- Purpose: closes the gas room of a camping stove burner and clamps its flame rings.
- Datum: top of the ring pack, z = 0. The rings are 44 mm outside and 36 mm inside.
- A 13 mm spigot stands in the middle, its top at z = 8, with an M5 thread down to z = 0.1.
- Clamped by an M5 x 10 pan-head screw, head 9.5 mm across and 3.7 mm high, done up to 250 N. The clamp must take up tolerances and allow retightening.
- A 3.2 mm fuel tube passes 25.9 mm from the axis at its nearest.
- Pots come down to z = 17.
- Reaches 600 °C in use, and gets wet.
- 50,000 a year.

Stainless 304 bears 600 °C and rain, and 1 mm sheet makes a stiff enough clamp for a snug screw. The cap is blanked, drawn to a cone, pierced and trimmed.

It is 10 mm high. The underside of its top is then at 9 mm, 1 mm above the spigot, so the screw presses on the rings and not on the spigot. If someone overtightens it, the spigot stops the cap after 1 mm of dishing. The 10 mm screw just uses the full thread.

The flat rim is 45 mm across and covers the rings; seen from above, it ends 3.4 mm short of the fuel tube. The sloping wall draws easily and leaves a gas room round the spigot. The flat top carries the screw head round a 5.5 mm hole. With the head on, the cap ends at 13.7 mm, clear of any pot.

The part in OpenSCAD (millimetres):

```openscad
// Burner cap.

$fn = 96;

CAP_D = 45;
CAP_BASE_D = 36;
CAP_TOP_D = 19;
CAP_H = 10;
CAP_T = 1;
CAP_R = 3;
CAP_HOLE = 5.5;

function cap_line(start = CAP_HOLE / 2, end = CAP_D / 2) =
    let (low = CAP_T / 2, high = CAP_H - CAP_T / 2)
    [[start, high], [CAP_TOP_D / 2, high], [CAP_BASE_D / 2, low], [end, low]];

corners = cap_line();
radius = CAP_R;
thickness = CAP_T;

function arc(centre, r, a1, a2) =
    let (n = ceil($fn * abs(a2 - a1) / 360))
    [for (i = [0 : n]) let (a = a1 + (a2 - a1) * i / n) centre + r * [cos(a), sin(a)]];

// Points of the rounded cap line, moved sideways by offset.
function cap_side(offset) =
    let (
        start = corners[0],
        top = corners[1],
        base = corners[2],
        end = corners[3],
        slope = atan2(top[1] - base[1], base[0] - top[0]),
        setback = radius * tan(slope / 2)
    )
    concat(
        [start + [0, offset]],
        arc(top + [-setback, -radius], radius + offset, 90, 90 - slope),
        arc(base + [setback, radius], radius - offset, 270 - slope, 270),
        [end + [0, offset]]
    );

upper = cap_side(thickness / 2);
lower = cap_side(-thickness / 2);

rotate_extrude()
    polygon(concat(upper, [for (i = [len(lower) - 1 : -1 : 0]) lower[i]]));
```
